- Job: holds a vacuum swivel on the swing axis of a palletizing robot, above the turret's deck, so that the hose does not twist.
- Datum: the swing axis and the deck's top.
- Deck: two M6 threads, 13 deep, 86 and 106 mm from the axis in one radial line, on a flat pad 30 wide.
- Swivel: 54 mm across, standing 132 to 176 above the deck. Its flat foot is 30 wide and faces outward 54 mm from the axis, with M6 threads 144 and 164 up.
- A cable liner's lip, 98 mm across, rises 20 above the deck round the axis. Cables fan out of it on all sides.
- Load: vacuum pulls 41 N along the hose. With the hose's own tug, allow 100 N sideways at the hose tail, 209 above the deck.
- Dry hall; 300 a year.

The swivel needs an upright face 54 mm from the axis and a foot that reaches out to the deck's screws. One strip with a single right-angle bend gives both, so I laser-cut it from 6 mm S355 and bend it.

The strip is 30 wide, like the swivel's foot, and leaves the cables room on both sides. Its upright stands 54 to 60 mm from the axis and clears the liner's lip by 5 mm. The inside bend radius is 10.

The weakest place is the foot at its inner screw hole. The section modulus there is (30 − 6.6) × 6² / 6 = 140 mm³, and 100 N × 209 mm gives about 150 MPa, well under the 355 MPa yield.

All four holes are 6.6 for M6. The top ends level with the swivel, 176 above the deck. The piece is tumbled, so that no edge cuts a cable, and painted.

The part in CadQuery (millimetres):

```python
"""Hose post. X runs inward from the foot's outer end, so the swing axis stands at x = 116; the deck's top is z = 0."""

import cadquery as cq

CLEAR = {3: 3.4, 4: 4.5, 5: 5.5, 6: 6.6, 8: 9, 10: 11, 12: 13.5, 16: 17.5, 20: 24}
STALK_W = 30
STALK_T = 6
STALK_R = 10
TURRET_TOP = 354
HOSE_POST_R = 54
HOSE_POST_SCREWS = (86, 106)
WAIST_SWIVEL_UP = 486
WAIST_SWIVEL_SCREWS = (12, 32)

HOSE_POST_END = HOSE_POST_SCREWS[1] + 10
HOSE_POST_FOOT = HOSE_POST_END - HOSE_POST_R - STALK_T - STALK_R
HOSE_POST_HOLES = [WAIST_SWIVEL_UP + z - TURRET_TOP for z in WAIST_SWIVEL_SCREWS]
HOSE_POST_TOP = HOSE_POST_HOLES[1] + 12

bend = STALK_R + STALK_T
outer = HOSE_POST_FOOT + bend
inner = outer - STALK_T

strip = (
    cq.Workplane("XZ")
    .moveTo(0, 0)
    .lineTo(HOSE_POST_FOOT, 0)
    .tangentArcPoint((outer, bend), relative=False)
    .lineTo(outer, HOSE_POST_TOP)
    .lineTo(inner, HOSE_POST_TOP)
    .lineTo(inner, bend)
    .tangentArcPoint((HOSE_POST_FOOT, STALK_T), relative=False)
    .lineTo(0, STALK_T)
    .close()
    .extrude(STALK_W / 2, both=True)
)

foot_holes = (
    cq.Workplane("XY")
    .pushPoints([(HOSE_POST_END - r, 0) for r in HOSE_POST_SCREWS])
    .circle(CLEAR[6] / 2)
    .extrude(STALK_T)
)
post_holes = (
    cq.Workplane("YZ", origin=(inner, 0, 0))
    .pushPoints([(0, z) for z in HOSE_POST_HOLES])
    .circle(CLEAR[6] / 2)
    .extrude(STALK_T)
)

result = strip.cut(foot_holes).cut(post_holes)
```
